A switch lead 2.8 mm thick lies in an open slot along a cylinder's barrel, where it would snag and collect dirt; this part closes the slot over it. Measured down from the barrel's surface, the slot has a 5.2 mm mouth between lips 1.2 mm thick, then a chamber 6.5 mm wide with its floor at 5.5 mm and a 1.5 mm radius in each floor corner. The lead's centre is 3.4 mm down. The barrel is 142 mm long, and the switch takes the first 28 mm. Users should be able to press the part in and pull it out by hand, at 0 to 80 °C. We need 40,000 a year.

The section is the same all along, so the cover is extruded and cut to 114 mm, the length that the switch leaves free. A soft TPE lets it fold through the mouth by hand.

It is a channel with two legs. The top is 5.6 mm wide, so the 5.2 mm mouth squeezes it and stops it sliding. Just below the lips, barbs widen it to 6.2 mm and catch behind them. From there the legs taper to 4.8 mm at the feet, which guides them in.

The feet end 5.35 mm down, almost on the slot's floor, so a thumb can't push the cover in. The legs stand 3.4 mm apart, and the 2.8 mm lead lies freely between them. The top is flush with the barrel.

CAD program (build123d, mm):

```python
"""Slot cover."""

from build123d import *

STROKE = 100
BODY_L = 94 + STROKE
CAP_L = 26
BARREL_L = BODY_L - 2 * CAP_L
EDGE = 0.3
SLOT_MOUTH = 5.2  # T-slot for standard cylinder switches
SLOT_DEPTH = 5.5
SLOT_LIP = 1.2
SWITCH_L = 28
COVER_L = BARREL_L - SWITCH_L
COVER_W = SLOT_MOUTH + 0.4  # a soft strip, squeezed between the slot's lips
COVER_WALL, COVER_DEPTH, COVER_BARB, COVER_FOOT_W = 1.1, SLOT_DEPTH - 0.15, 0.3, 4.8


def cover_section():
    """A channel whose barbed legs end just above the slot's floor and catch under its lips; the switch's lead runs between them.

    The barrel's surface is at x = 0, and the slot's floor lies toward -X.
    """
    side = COVER_W / 2
    with BuildSketch() as section:
        with BuildLine():
            Polyline((0, 0), (0, side), (-SLOT_LIP, side), (-SLOT_LIP, side + COVER_BARB),
                     (-SLOT_LIP - EDGE, side + COVER_BARB), (-COVER_DEPTH, COVER_FOOT_W / 2),
                     (-COVER_DEPTH, side - COVER_WALL), (-COVER_WALL, side - COVER_WALL), (-COVER_WALL, 0))
            mirror(about=Plane.XZ)
        make_face()
        fillet(section.vertices().group_by(Axis.X)[-1] + section.vertices().group_by(Axis.X)[-2], EDGE)
    return section.sketch


with BuildPart() as cover:
    extrude(cover_section(), COVER_L, dir=(0, 0, 1))

result = cover.part
```
